We need the piece that brings compressed air into the lower end of a hollow slewing spindle. The spindle turns endlessly by hand.

Take the spindle's lower end face and its axis as datum. The bore is 100 mm. Four M8 threads, 17 mm deep, lie on a 128 mm circle in that face. A keyway in the spindle's outside cuts in to a radius of 73.5 mm, and a washer's tab must stay free in it.

From below, a rotary union's rotor screws in with G1/2, 12 mm long. Its axis may lie up to 0.5 mm off the spindle's. From above, a hose fitting R1/2 screws in, also 12 mm long. A fixed cover lies 25 mm below the end face. Air is at 0.8 MPa at most and passes from one fitting to the other. The place is indoors and closed. Quantity: 40 a year.

Air at 0.8 MPa on a G1/2 thread pushes with only 276 N, so the fittings and the running truth set the shape, not strength.

I turn it from S355 bar and zinc plate it. Spigot, flange and thread share one axis, which keeps the union's rotor within 0.3 mm of the spindle's axis. The spigot is 99.4 mm across and 20 mm long, an easy fit in the 100 mm bore. The flange is 146 mm across, so its edge at 73 mm stays inside the keyway's floor at 73.5.

One G1/2 thread runs right through the 30 mm length. The two fittings take 12 mm each from opposite ends and keep 6 mm between them.

Four 9 mm holes take M8 screws. The flange is 10 mm thick, and with 8 mm screw heads it leaves 7 mm to the fixed cover.

The part in build123d (millimetres):

```python
"""Spindle plug, z up. z = 0 is the flange's lower face; the spindle's end face lies at z = 10."""

import math
from build123d import *

CLEAR = {5: 5.5, 6: 6.6, 8: 9, 10: 11, 12: 13.5, 14: 15.5, 16: 17.5, 20: 22, 24: 26}  # ISO 273, medium
G12 = 20.955
PLUG_D = 146
PLUG_T = 10
PLUG_PCD = 128
SPINDLE_BORE = 100


def sin(a):
    return math.sin(math.radians(a))


def cos(a):
    return math.cos(math.radians(a))


def ring(d, n, start=0):
    return [(d / 2 * cos(start + 360 * k / n), d / 2 * sin(start + 360 * k / n)) for k in range(n)]


def outline(*corners):
    """A polygon; a third number rounds that corner."""
    with BuildSketch() as sketch:
        Polygon(*[c[:2] for c in corners], align=None)
        for x, y, radius in (c for c in corners if len(c) > 2):
            fillet(sketch.vertices().sort_by_distance((x, y, 0))[0], radius)
    return sketch.sketch


def half_section(*corners):
    """The half section (r, z) of a round piece; a third number chamfers that corner."""
    points = []
    for k, corner in enumerate(corners):
        here = Vector(corner[:2])
        beside = [Vector(corners[j % len(corners)][:2]) for j in (k - 1, k + 1)]
        points += [here + (p - here).normalized() * corner[2] for p in beside] if len(corner) > 2 else [here]
    return Plane.XZ * outline(*[(p.X, p.Y) for p in points])


PLUG_HOLES = ring(PLUG_PCD, 4)

r = SPINDLE_BORE / 2 - 0.3
with BuildPart() as part:
    revolve(half_section((G12 / 2, 0), (PLUG_D / 2, 0, 1), (PLUG_D / 2, PLUG_T, 0.5), (r, PLUG_T), (r, 3 * PLUG_T, 1), (G12 / 2, 3 * PLUG_T)), Axis.Z)
    with Locations(*PLUG_HOLES):
        Hole(CLEAR[8] / 2)

result = part.part
```
